Design the fixed lining that leads fourteen cables, a bundle 52 mm across, up through a robot's greased base joint. Heights are from the underside of the reducer's fixed carrier, which has an 80 mm bore, 18 mm long, and four M5 threads on a 100 mm circle; below it the base is open 130 mm wide. Further up a gear with an 86 mm bore spins round the lining. A lip seal for an 80 mm shaft, turning with the turret at up to 125°/s, runs on it from 165 to 175 mm and is already in place when the lining is pushed in from below. A cap above has an 84 mm bore and closes in at 198 mm. The cables twist by 170° either way, and no grease may reach them. We make 300 a year.

Two leaks matter here: past the seal at the top, and down through the carrier's bore. The seal runs on the outside, 79.96 mm across. Its lip slides at only 0.09 m/s, so I accept plain C45, though seal makers ask for a harder surface. An O-ring groove, 76 mm across and 3.4 mm wide, closes the carrier's bore.

The piece is turned from heavy tube, drilled and blackened. From 160 to 180 mm it is then plunge-ground to Ra 0.2 to 0.8 µm, as the fine spiral that turning leaves can carry grease past the lip. A flange of 116 × 6 mm takes the four M5 screws and passes the 130 mm opening. The bore of 70 mm leaves 9 mm round the bundle for twisting, with a wall of 5 mm, or 3 under the groove. Both mouths have 2 mm chamfers, so that the cables don't rub on an edge.

The top ends at 190 mm, 8 mm short of the cap's step. Its last 6 mm taper to 75.5 mm, which opens the seal's lip as the sleeve goes in.

The part in OpenSCAD (millimetres):

```openscad
// Cable sleeve. Z counts from the sole of the robot's base, 210 mm below the carrier's underside.

$fn = 192;
eps = 0.01;

BOLT_CLEARANCE = 5.5;                   // for M5
PILOT_PLAY = 0.04;

SLEEVE_D = 80;
SLEEVE_BORE = 70;
DECK_Z = 215;
DECK_PILOT = 5;

SLEEVE_Z = DECK_Z - DECK_PILOT;
SLEEVE_FLANGE = 6;
SLEEVE_TOP = 400;
SLEEVE_SEAL_Z = SLEEVE_Z + 9;           // an O-ring keeps the J1 grease out of the base
SLEEVE_NOSE_D = 75.5;                   // a lead-in to DIN 3760 opens the seal's lip as the sleeve goes in
SLEEVE_NOSE = 6;

FLANGE_D = 116;
FLANGE_CHAMFER = 1;
BORE_CHAMFER = 2;
GROOVE_D = SLEEVE_D - 4;
GROOVE_WIDTH = 3.4;
BOLT_PCD = 100;
BOLT_COUNT = 4;

module sleeve_section() {
    bottom = SLEEVE_Z - SLEEVE_FLANGE;
    outer = (SLEEVE_D - PILOT_PLAY) / 2;
    bore = SLEEVE_BORE / 2;

    difference() {
        polygon([
            // outside
            [FLANGE_D / 2 - FLANGE_CHAMFER, bottom],
            [FLANGE_D / 2, bottom + FLANGE_CHAMFER],
            [FLANGE_D / 2, SLEEVE_Z],
            [outer, SLEEVE_Z],
            [outer, SLEEVE_TOP - SLEEVE_NOSE],
            [SLEEVE_NOSE_D / 2, SLEEVE_TOP],
            // inside
            [bore + BORE_CHAMFER, SLEEVE_TOP],
            [bore, SLEEVE_TOP - BORE_CHAMFER],
            [bore, bottom + BORE_CHAMFER],
            [bore + BORE_CHAMFER, bottom]
        ]);

        // O-ring groove
        translate([GROOVE_D / 2, SLEEVE_SEAL_Z - GROOVE_WIDTH / 2])
            square([3, GROOVE_WIDTH]);
    }
}

module bolt_holes() {
    // the bolts straddle the axes
    for (k = [0 : BOLT_COUNT - 1])
        rotate([0, 0, (k + 0.5) * 360 / BOLT_COUNT])
            translate([BOLT_PCD / 2, 0, SLEEVE_Z - SLEEVE_FLANGE - eps])
                cylinder(d = BOLT_CLEARANCE, h = SLEEVE_FLANGE + 1);
}

difference() {
    rotate_extrude() sleeve_section();
    bolt_holes();
}
```
